Printed plastic fingertips are slippery. Each of the four fingers of a prosthetic hand needs a replaceable grip surface where it touches cups, cans and pens.

It sits on the gripping side of the fingertip, on a cylindrical face of 10 mm radius whose axis runs across the finger. That face starts 10 mm before the finger's end and runs 62° round toward it. The narrowest fingertip, the little finger's, is 14.6 mm wide where the face starts, and it tapers from there. One size should fit all four fingers.

A fingertip presses with a few newtons at most and must carry 1 N of load without slipping. The hand is used indoors at 0 to 40 °C and handled all day. We need 200 a year.

A soft, high-friction skin is all that's asked, so this is a piece of 1.5 mm NBR sheet, laser-cut flat and glued on. That needs no mould, and a worn pad costs little to replace.

It covers 60° of the 62° face. A bent sheet keeps its length at mid-thickness, here on a radius of 10.75 mm, so the flat blank is 11.3 mm long. Bending 1.5 mm rubber round this radius stretches its outer skin by 1.5 / 10 = 15 % against the glued face, which NBR takes easily.

The width is 9 mm, so that one pad also suits the little fingertip. The corners are rounded to 2 mm, since a sharp corner is where a glued pad starts to peel.

The model, in OpenSCAD:

```openscad
// Tip pad, drawn curved as it is glued on. The origin is on the glued face, midway across, where the finger's curved face starts, 10 mm before the finger's end; Y points toward that end, Z into the finger.

$fn = 96;

width = 9;
radius = 10;  // of the glued face where it curves on
angle = 60;
PAD_T = 1.5;
PAD_CORNER = 2;
top = 0;
bottom = -PAD_T;
eps = 0.01;

function arc(r) = [for (a = [0 : angle]) [r * sin(a), radius - r * cos(a)]];

module layer() {
    inner = arc(radius - top);
    outer = arc(radius - bottom);
    rotate([90, 0, 90])
        linear_extrude(width, center = true)
            polygon(concat(outer, [for (i = [len(inner) - 1 : -1 : 0]) inner[i]]));
}

// What rounding takes off both corners of the end at y = 0
module corners() {
    for (side = [0, 1])
        mirror([side, 0, 0])
            translate([width / 2 - PAD_CORNER, 0, bottom - eps])
                linear_extrude(top - bottom + PAD_CORNER)
                    difference() {
                        translate([0, -eps])
                            square([PAD_CORNER + eps, PAD_CORNER + eps]);
                        translate([0, PAD_CORNER])
                            circle(PAD_CORNER);
                    }
}

difference() {
    layer();
    corners();
    translate([0, 0, radius])
        rotate([angle, 0, 0])
            translate([0, 0, -radius])
                mirror([0, 1, 0])
                    corners();
}
```
